Users steer an 80 kg trolley vacuum, full of water, by this handle. Positions are in mm from the floor under the tank's axis, y rearward, z up.
- The plastic trolley has two sockets for 22 mm round legs, at x ±245. They rise rearward at 34° through y 32, z 118.
- The sockets hold a leg from 50 mm below that point to 164 mm above it.
- Under each leg the trolley has holes for 4.2 mm thread-forming screws, 45 and 90 mm above the point.
- The hand grips a level bar at y 247, z 832.
- The tank, 442 mm across its shut latches, tips back between the legs and under the bar. It sweeps up to z 773.
- Load: 200 N forward at the bar.
- Wet hands and floors; 20,000 a year.

A single bent tube gives both legs and the grip without a joint. It is S235 steel, 22 × 1.5 mm, and the worst place is the socket mouth, 622 mm below the bar. Each leg sees 200 × 622/2 = 62 Nm there, or 134 MPa on a section modulus of 464 mm³. A 1 mm wall would see 188 MPa, too near the yield of 235 MPa for a handle that gets jerked.

The legs follow the 34° sockets, then turn up almost vertical. All four bends share a 60 mm radius, 2.7 times the diameter, so one bending tool does them. Between the legs 468 mm stay free, and the bar's underside at 821 mm clears the tipping tank by 48 mm.

The 3.3 mm screw pilots are drilled from below, in a jig. They lie well inside the sockets, where the bending has dropped by a third or more. Chrome plating follows the drilling.

The model, in FreeCAD:

```python
"""Push handle."""

from math import cos, radians, sin, tan
import FreeCAD as App
import Part
from FreeCAD import Vector

pilot = 3.3
base_wall = 3.5
tube_d, tube_wall, handle_x, handle_bend, leg_angle = 22, 1.5, 245, 60, 34
leg_end, leg_knee, leg_screws, handle_top = -48, 217, (45, 90), (247, 832)  # along the leg; y and z
leg_cos, leg_sin = cos(radians(leg_angle)), sin(radians(leg_angle))
LEG = App.Placement(
    Vector(0, 32, 118),
    App.Rotation(Vector(-1, 0, 0), Vector(0, -leg_sin, leg_cos), Vector(0, leg_cos, leg_sin), "ZXY"),
)


def pipe(points, d, thick, radius):
    """Bent tube."""
    edges = []
    start = points[0]
    for before, corner, after in zip(points, points[1:], points[2:]):
        a = (before - corner).normalize()
        b = (after - corner).normalize()
        half = a.getAngle(b) / 2
        setback = radius / tan(half)
        arc_start, arc_end = corner + a * setback, corner + b * setback
        arc_mid = corner + (a + b).normalize() * (radius / sin(half) - radius)
        edges.append(Part.LineSegment(start, arc_start).toShape())
        edges.append(Part.Arc(arc_start, arc_mid, arc_end).toShape())
        start = arc_end
    edges.append(Part.LineSegment(start, points[-1]).toShape())
    path = Part.Wire(edges)

    def sweep(r):
        profile = Part.Wire(Part.makeCircle(r, points[0], points[1] - points[0]))
        return path.makePipeShell([profile], True, False, 1)

    return sweep(d / 2).cut(sweep(d / 2 - thick))


leg_screw_seats = [(x, s) for x in (-handle_x, handle_x) for s in leg_screws]
handle_side = [LEG.multVec(Vector(-handle_x, 0, s)) for s in (leg_end, leg_knee)] + [Vector(handle_x, *handle_top)]
handle_path = handle_side + [Vector(-v.x, v.y, v.z) for v in reversed(handle_side)]

seat_y = -tube_d / 2 - base_wall
leg_y = LEG.Rotation.multVec(Vector(0, 1, 0))
screw_holes = [
    Part.makeCylinder(pilot / 2, 16, LEG.multVec(Vector(x, seat_y - 8, s)), leg_y) for x, s in leg_screw_seats
]

result = pipe(handle_path, tube_d, tube_wall, handle_bend).cut(screw_holes)
Part.show(result)
```
